Table top of a gantry welding machine. Datum: its middle, x right, y rear.
- Covers a cabinet of 1,400 x 1,200 mm; the front corners follow a 25 mm radius.
- Rests on pads with M8 threads: (±655; -505, -110, 220, 555) and (±250; -262, 378).
- Columns at (±600; -262, 378): four M8 screws each, 124 mm square, passing into threaded pads below.
- M6 screws from above hold: a work plate (±440; -570, -165, 215); fixtures (±75, ±225; -400, -200, 0); fences (-401; 196, -44, -284) and (-374, -4, 366; 249), or (-425; 32, -208, -448) and (-398, -28, 342; 85); a mast at (-62, 486), 58 mm square.
- Cable grommets, 36 mm: (±600, -368), (600, 484), (550, 484), (60, 505).
- Load 1,500 N. Hands and welding spatter touch it.
- 60 a year.

Stiffness sets the thickness. The main supports lie 640 mm apart from front to rear. For a strip 1 m wide with 1,500 N in the middle, 10 mm of steel sags 1,500 x 640³ / (48 x 210,000 x 83,300) = 0.5 mm; 8 mm would sag twice as much. The front edge sags more.

The same 10 mm gives the 34 M6 threads ten turns each, so no nuts are needed underneath, and it takes the countersunk heads of the 12 M8 pad screws flush. The 16 column screws pass through 9 mm holes and clamp the plate between column and pad.

S235 plate is levelled first, since the screws should only draw it down on the pads and not straighten it. It is laser-cut, then drilled and tapped.

Both rims have a 0.5 mm chamfer for the hands that lean on them. Polishing and 15 µm of chrome protect the surface and make it easy to wipe. The M6 threads are plugged in the chrome bath: 15 µm on each flank would take 0.06 mm off their pitch diameter, and a standard screw may have only 0.03 mm of play.

The part in build123d (millimetres):

```python
"""Deck. Levelled plate: 28 screws draw it down on the frame's milled pads."""

import math
from collections import namedtuple
from build123d import *

UP = (0, 0, 1)
RIGHT = (1, 0, 0)
REAR = (0, 1, 0)
FRONT = (0, -1, 0)
SIDES = (-1, 1)
CUT = Mode.SUBTRACT
Metric = namedtuple("Metric", "pitch core clear head counterbore key")
METRIC = {3: Metric(0.5, 2.5, 3.4, 5.5, 6.5, 2.5), 4: Metric(0.7, 3.3, 4.5, 7, 8, 3), 5: Metric(0.8, 4.2, 5.5, 8.5, 10, 4),
          6: Metric(1, 5, 6.6, 10, 11, 5), 8: Metric(1.25, 6.8, 9, 13, 15, 6), 16: Metric(2, 14, 18, 24, 26, 14)}
DECK_CHAMFER = 0.5
DECK_W, DECK_D, DECK_T, DECK_Z, DECK_R = 1400, 1200, 10, 632, 25
PLATE_T = 8
PLATE_SCREWS = [(x, y) for x in (-440, 440) for y in (-570, -165, 215)]
FIXTURE_HOLES = [(x, y) for x in (-225, -75, 75, 225) for y in (-400, -200, 0)]
FENCE_W = 26
FENCE_CORNER = (-414, 236)
SIDE_FENCE_L = 560
REAR_FENCE_L = 820
FENCE_END = 40
NEAR_CORNER = (-438, 72)  # a second set of holes puts both fences at the edge of the travel, for packs without a fixture round them
SIDE_FENCE_HOLES, REAR_FENCE_HOLES = [(FENCE_END, length / 2, length - FENCE_END) for length in (SIDE_FENCE_L, REAR_FENCE_L)]
GROMMET_HOLE = 36
MOTOR_PORTS, TRUNK_PORT, CONDUIT_PORT, FIBER_PORT = [(-600, -368), (600, -368)], (600, 484), (550, 484), (60, 505)  # the last three are at the rear
FRAME_X = 655
SIDE_PAD_Y, CROSS_PAD_X = (-505, -110, 220, 555), (-250, 250)
COLUMN_X = 600
COLUMN_Y = (-262, 378)
FOOT_PLATE_PITCH = 124
COLUMNS = [(side * COLUMN_X, y) for side in SIDES for y in COLUMN_Y]
PADS = [(side * FRAME_X, y) for side in SIDES for y in SIDE_PAD_Y] + [(x, y) for y in COLUMN_Y for x in CROSS_PAD_X]
MAST_AT = (-62, 486)
MAST_PITCH = 58


def at(point=(0, 0, 0), way=UP, along=None):
    """A place whose z points along way."""
    return Location(Plane(origin=point, x_dir=along or (REAR if abs(way[0]) > 0.9 else RIGHT), z_dir=way))


def on_z(z, points, way=UP):
    return [at((x, y, z), way) for x, y in points]


def four(pitch, other=None, centre=(0, 0)):
    """The corners of a rectangular hole pattern."""
    return [(centre[0] + u * pitch / 2, centre[1] + v * (other or pitch) / 2) for u in SIDES for v in SIDES]


def sunk(places, depth):
    return [place * Pos(0, 0, -depth) for place in places]


def barrel(d, zs, places=(Location(),), mode=Mode.ADD):
    with Locations(*sunk(places, -sum(zs) / 2)):
        Cylinder(d / 2, abs(zs[1] - zs[0]), mode=mode)


def prism(face, plane, between, mode=Mode.ADD):
    """Extrudes a sketch on a plane from one offset to another."""
    extrude(plane.offset(between[0]) * face, amount=between[1] - between[0], dir=plane.z_dir, mode=mode)


def drill(places, d, depth):
    barrel(d, (-depth, 0), places, CUT)


def cone(places, small, large):
    with Locations(*places):
        Cone(small / 2, large / 2, (large - small) / 2, align=(Align.CENTER, Align.CENTER, Align.MAX), mode=CUT)


def tap(places, m, depth, blind=True):
    drill(places, m, depth)
    if blind:
        drill(places, METRIC[m].core, depth + 3 * METRIC[m].pitch)


def clear(places, m, depth):
    drill(places, METRIC[m].clear, depth)


def countersink(places, m, depth):
    clear(places, m, depth)
    cone(places, METRIC[m].clear, 2.24 * m)  # ISO 10642


def outline(corners):
    """A sketch through corners (u, v), or (u, v, radius) where they are round."""
    points, edges, ends = [Vector(*c[:2]) for c in corners], [], []
    for k, (corner, p) in enumerate(zip(corners, points)):
        radius = corner[2] if len(corner) > 2 else 0
        a, b = (points[k - 1] - p).normalized(), (points[(k + 1) % len(points)] - p).normalized()
        half = math.radians(a.get_angle(b)) / 2
        ends.append((p + a * radius / math.tan(half), p + b * radius / math.tan(half)))
        if radius:
            edges.append(Edge.make_three_point_arc(ends[-1][0], p + (a + b).normalized() * (radius / math.sin(half) - radius), ends[-1][1]))
    edges += [Edge.make_line(ends[k - 1][1], ends[k][0]) for k in range(len(ends)) if (ends[k - 1][1] - ends[k][0]).length > 1e-6]
    face = Face(Wire.combine(edges)[0])
    return face if face.normal_at().Z > 0 else -face


def break_edges(sheet, t, size):
    """Chamfers both rims of a sheet's cut faces; a size of 0 leaves them as cut. Holes drilled after it stay sharp."""
    if size:
        cut = [face for face in sheet.faces() if 2 * face.area < t * sum(edge.length for edge in face.edges())]
        broad = {edge for face in sheet.faces() if face not in cut for edge in face.edges()}
        chamfer([edge for face in cut for edge in face.edges() if edge in broad], size)


SIDE_FENCE_AT = at((FENCE_CORNER[0] + FENCE_W / 2, FENCE_CORNER[1], DECK_Z + PLATE_T), UP, FRONT)
REAR_FENCE_AT = at((FENCE_CORNER[0], FENCE_CORNER[1] + FENCE_W / 2, DECK_Z + PLATE_T))
FENCE_SCREWS = [tuple((place * Pos(x, 0)).position)[:2] for place, holes in ((SIDE_FENCE_AT, SIDE_FENCE_HOLES), (REAR_FENCE_AT, REAR_FENCE_HOLES)) for x in holes]
NEAR_FENCE_HOLES = [(x + NEAR_CORNER[0] - FENCE_CORNER[0], y + NEAR_CORNER[1] - FENCE_CORNER[1]) for x, y in FENCE_SCREWS]
edge = DECK_CHAMFER

x, y = DECK_W / 2, DECK_D / 2
with BuildPart() as deck:
    prism(outline([(-x, -y, DECK_R), (x, -y, DECK_R), (x, y, 4), (-x, y, 4)]), Plane.XY, (-DECK_T, 0))
    break_edges(deck, DECK_T, edge)
    drill(on_z(0, [*MOTOR_PORTS, TRUNK_PORT, CONDUIT_PORT, FIBER_PORT]), GROMMET_HOLE, DECK_T)
    countersink(on_z(0, PADS), 8, DECK_T)
    clear(on_z(0, [p for column in COLUMNS for p in four(FOOT_PLATE_PITCH, centre=column)]), 8, DECK_T)
    tap(on_z(0, PLATE_SCREWS + FIXTURE_HOLES + FENCE_SCREWS + NEAR_FENCE_HOLES + four(MAST_PITCH, centre=MAST_AT)), 6, DECK_T, blind=False)

result = deck.part
```
